Two upright plates stand beside the fuel tank of a 90 kg drone and hang its body from the wing. This is one of them; both are the same. Datum: y forward, z up from the ground, in mm; the inner face lies at x 143.

Requirements:
- Carry two wing sleeves, bonded in: 40 diameter at y 37.4, z 508.0, and 20 diameter at y −150.2, z 495.1.
- Cross two 6 mm frames with aft faces at y −330 and 253. Their slots are open upward from z 430.
- Support a 4 mm equipment tray, underside at z 512, from y −225 to −12.
- Support a deck bow at y 205 to 211, z 498.
- Let through a 10 mm hose at y −122 and a 5 mm hose at y −97, both at z 498.
- Stay under the deck, about z 555.
- Worst load: 700 N upward from the sleeves.
- 120 a year.

Everything here happens in one plane, so a flat plate does it: 6 mm birch plywood, laser-cut. At the main sleeve even the whole 700 N gives only 700 / (40 × 6) = 2.9 MPa of bearing.

The frames are slotted from above, so I slot the plate from below, up to z 430 and 6.2 wide. The plate drops on both frames and locks them square before any glue sets. It runs 12 mm past each frame, so that the slots keep wood on both sides.

The top edge follows its neighbours: a ledge at 512 for the tray, 498 under the bow, and a crest at 552 that leaves 24 mm of wood over the main sleeve. Sleeve holes have 0.2 of play for glue, hose holes 4 mm. Three windows with 24 mm corners take out weight between the frames; they stop at z 462, below the sleeves.

CAD program (CadQuery, mm):

```python
"""Side plate, drawn lying flat: x here is the datum's y (forward), y is its z (up from the ground), and z runs outboard from the inner face."""

import cadquery as cq

PLAY = 0.2
MID_PLY = 4
PLY = 6
WING_Z = 496
INCIDENCE = 3
MAIN_TUBE = (40, 36.1)
MAIN_AT = (38, 10)
REAR_TUBE = (20, 16.1)
REAR_AT = (-150, 7)
FUEL_AT = (-206.5, -109.5)
FUEL_PITCH = 25
FUEL_Z = 498
FUEL_HOSES = (10, 5)
FRAME_Y = (-330, 253, 334, 497, 727)  # aft faces: behind and ahead of the tank, over the front legs, behind and ahead of the lift packs
SIDE_LOW = 352
SIDE_TOP = 498
SIDE_CREST = 552
HALVING_Z = 430
TRAY_Z = 512
TRAY_Y = (-225, -12)
ON_WING = cq.Location((0, 0, WING_Z), (1, 0, 0), INCIDENCE)  # the chord plane
SIDES = (1, -1)  # right, left


def point(place, *at):
    return (place * cq.Location(at)).toTuple()[0]


FUEL_HOLES = [s * FUEL_PITCH / 2 for s in SIDES[::-1]]


def slot(x0, x1, y0, y1, r=0.0):
    """A rectangular cutter by its sides, as thick as the plate."""
    cutter = (
        cq.Workplane("XY")
        .center((x0 + x1) / 2, (y0 + y1) / 2)
        .rect(abs(x1 - x0), abs(y1 - y0))
        .extrude(PLY)
    )
    return cutter.edges("|Z").fillet(r) if r else cutter


rear, front = FRAME_Y[0] - 12, FRAME_Y[1] + PLY + 12
main, aft = (point(ON_WING, 0, *at)[1:] for at in (MAIN_AT, REAR_AT))

plate = (
    cq.Workplane("XY")
    .polyline([
        (rear, SIDE_LOW),
        (front, SIDE_LOW),
        (front, SIDE_TOP),
        (150, SIDE_TOP),
        (75, SIDE_CREST),
        (5, SIDE_CREST),
        (TRAY_Y[1] + PLAY, TRAY_Z + MID_PLY),
        (TRAY_Y[1] + PLAY, TRAY_Z),
        (TRAY_Y[0], TRAY_Z),
        (rear, 488),
    ])
    .close()
    .extrude(PLY)
)
for y in FRAME_Y[:2]:
    plate = plate.cut(slot(y - PLAY / 2, y + PLY + PLAY / 2, 0, HALVING_Z))
for y0, y1 in ((-295, -180), (-125, 5), (70, 215)):
    plate = plate.cut(slot(y0, y1, SIDE_LOW + 24, 462, r=24))

plate = plate.moveTo(*main).circle((MAIN_TUBE[0] + PLAY) / 2).cutThruAll()
plate = plate.moveTo(*aft).circle((REAR_TUBE[0] + PLAY) / 2).cutThruAll()
for d, y in zip(FUEL_HOSES, FUEL_HOLES):
    plate = plate.moveTo(FUEL_AT[1] + y, FUEL_Z).circle((d + 4) / 2).cutThruAll()

result = plate
```
